The left track of a pool robot needs an outer cover that also holds the outer ends of its two axles. Origin: the front axle, at the wheels' inner face; x outward, y rearward, z up.

1. Rear axle at y = 300, z = -29.7. Both axles are 11.8 mm across, end at x = 26.8 and have M4 threads for screws with 8 mm heads.
2. Wheel bushes end at x = 25, wheels at 28.
3. Unstretched, the track's inside runs round radii of 66.7 mm in front and 37 at the rear; the wheels hold it taut 0.8 mm further out. Its teeth end at x = 29, its edge at 39. The cover keeps the teeth from wandering outward.
4. Two fixed posts end at x = 29, at (y, z) = (118, 13) and (172, -45), with 6.3 mm holes.
5. A soft cap hides each screw: head 26 mm across and 1.8 thick, plug for a 22 mm well.
6. Set down on one wheel, the robot puts 52 N on an axle end.
7. Nothing beyond x = 46. Sun, salt and chlorine. 20,000 a year.

This is a visible piece that stands in the sun, so I mould it in ASA, with walls of 3.9 mm.

It follows the inside of the unstretched track with 0.3 mm of play, which becomes 1.1 mm when the wheels hold the track taut. Its edge stands at x = 30.5, which stops the teeth after 1.5 mm of wander. The face is at 41.5, beyond the track's edge, so the cover meets a pool wall first. Two sunk panels break up the face.

At each axle a well goes down to a floor from x = 25.3 to 29.3. The floor clears the bush by 0.3 mm, and a 12 mm bore in it takes the last 1.5 mm of the axle. Less the chamfers of both, 0.6 mm of that bears fully: 52 N over 11.8 x 0.6 mm is 7 MPa, which ASA stands. The M4 screw pulls the floor against the axle's end, so the cover needs no other screws. A ledge at the top of the well lets the soft cap sit flush with the sunk panel.

Between the axles two bosses rest on the posts, and their 6 mm pegs enter the holes. They keep the long middle from being pushed in. The pegs are cored to avoid sink marks.

The model, in CadQuery:

```python
"""Side cover left. x outward from the robot's middle, y rearward, z up from the floor; the brief's origin lies at (161, -130, 75)."""

import math
import cadquery as cq

FINE_DRAFT = math.tan(math.radians(0.6))  # ribs, bores and deep cores
ACROSS = "YZ"  # outlines in (y, z), levels along +x
FRONT_AXLE, REAR_AXLE = (-130, 75), (170, 45.3)
FRONT_R, REAR_R = 66.7, 37  # inside of the unstretched track
AXLE_D = 12
AXLE_PLAY = 0.2
AXLE_X = 155.3
AXLE_LONG = 32.5
RIM_PLAY = 0.3
PLATE_POSTS, PLATE_POST_X = [(-12, 88), (42, 30)], 190
COVER_X, COVER_FACE_X, COVER_SUNK_X, COVER_WALL = 191.5, 202.5, 199, 3.9
COVER_FRONT_PANEL = [(*FRONT_AXLE, 52), (-3, 33, 10), (-81, 107, 10)]
COVER_REAR_PANEL = [(*REAR_AXLE, 22), (19, 90, 9), (12, 84, 9), (66, 32.5, 9)]
HUB_CAP_D = 26
HUB_CAP_THICK = 1.8
HUB_WELL_D = 22
HUB_FLOOR_X = (186.3, 190.3)


def polar(r, degrees, centre=(0, 0)):
    return (centre[0] + r * math.cos(math.radians(degrees)), centre[1] + r * math.sin(math.radians(degrees)))


def outline(circles, grow=0.0, x=0.0):
    """The taut line round circles (u, v, r) that are listed anticlockwise, grown all round."""
    pairs = list(zip(circles, circles[1:] + circles[:1]))
    ways = [math.degrees(math.atan2(b[1] - a[1], b[0] - a[0]) - math.acos((a[2] - b[2]) / math.dist(a[:2], b[:2]))) for a, b in pairs]
    line = cq.Workplane(ACROSS, origin=(x, 0, 0)).moveTo(*polar(circles[0][2] + grow, ways[-1], circles[0]))
    for k, (c, after) in enumerate(pairs):
        sweep = (ways[k] - ways[k - 1]) % 360
        line = line.threePointArc(polar(c[2] + grow, ways[k] - sweep / 2, c), polar(c[2] + grow, ways[k], c))
        line = line.lineTo(*polar(after[2] + grow, ways[k], after))
    return line.close().val()


def stack(circles, levels):
    """A solid through one outline at several levels (height, growth)."""
    return cq.Workplane(obj=cq.Solid.makeLoft([outline(circles, grow, x) for x, grow in levels], True))


def turned(points, at):
    """A profile of (radius, height) revolved about an axis along x."""
    return (
        cq.Workplane("XY", origin=(0, *at))
        .polyline([(x, r) for r, x in points])
        .close()
        .revolve(360, (0, 0, 0), (1, 0, 0))
    )


def pin(at, d, x0, x1, draft=0.0):
    """A cylinder, or a cone that is d across at x0 and narrows toward x1."""
    return turned([(0, x0), (d / 2, x0), (d / 2 - abs(x1 - x0) * draft, x1), (0, x1)], at)


def boss(at, d, root, tip):
    return pin(at, d, tip, root, -FINE_DRAFT)


def bore(at, d, mouth, floor, lead=0.4):
    """A cored hole with a lead-in at its mouth."""
    way = math.copysign(lead, floor - mouth)
    return turned([(0, mouth), (d / 2 + lead, mouth), (d / 2, mouth + way), (d / 2, floor), (0, floor)], at)


WHEELS = [(*FRONT_AXLE, FRONT_R), (*REAR_AXLE, REAR_R)]
AXLE_BORE = AXLE_D - AXLE_PLAY + 0.1


def cover_body(wall=0.0):
    """The side cover as a solid; with wall, the room inside it."""
    edge = [(COVER_X - wall, 0), (COVER_FACE_X - 3.2 - wall * 0.4, -0.18), (COVER_FACE_X - 1.7 - wall * 0.7, -0.9), (COVER_FACE_X - 0.6 - wall * 0.9, -2.8),
            (COVER_FACE_X - wall, -6.5)]
    sunk = [(COVER_SUNK_X - wall, -1.4 + wall * 0.5), (COVER_SUNK_X + 0.5 - wall * 0.9, -0.3 + wall * 0.65),
            (COVER_FACE_X - 0.6 - wall * 0.8, 0.9 + wall * 0.75), (COVER_FACE_X + 0.1 - wall * 0.8, 2 + wall * 0.7), (COVER_FACE_X + 1, 2.2 + wall * 0.7)]
    body = stack(WHEELS, [(x, grow - RIM_PLAY - wall * (1, 1.01, 0.85, 0.5, 0.1)[k]) for k, (x, grow) in enumerate(edge)])
    return body.cut(stack(COVER_FRONT_PANEL, sunk)).cut(stack(COVER_REAR_PANEL, sunk))


def hub_well(axle, wall=0.0):
    floor, ledge = HUB_FLOOR_X[1] - wall * (HUB_FLOOR_X[1] - HUB_FLOOR_X[0]) / COVER_WALL, COVER_SUNK_X - HUB_CAP_THICK - wall * 0.9
    well, seat = HUB_WELL_D / 2 + wall, HUB_CAP_D / 2 + 0.15 + wall
    return turned([(0, floor), (well - 0.08, floor), (well, ledge), (seat, ledge), (seat + 0.05, COVER_SUNK_X + 0.5 - wall / 2),
                   (0, COVER_SUNK_X + 0.5 - wall / 2)], axle)


cover = cover_body().cut(cover_body(COVER_WALL))
for axle in (FRONT_AXLE, REAR_AXLE):
    cover = (
        cover.union(hub_well(axle, COVER_WALL))
        .cut(hub_well(axle))
        .cut(bore(axle, AXLE_BORE + 0.1, HUB_FLOOR_X[0], AXLE_X + AXLE_LONG))
        .cut(pin(axle, 4.5, HUB_FLOOR_X[0], COVER_SUNK_X))
    )
for p in PLATE_POSTS:
    cover = (
        cover.union(boss(p, 8, COVER_FACE_X - 1, PLATE_POST_X))
        .union(boss(p, 6, PLATE_POST_X, PLATE_POST_X - 5))
        .cut(pin(p, 3.6, PLATE_POST_X - 5, COVER_FACE_X - COVER_WALL, FINE_DRAFT))
    )

result = cover
```
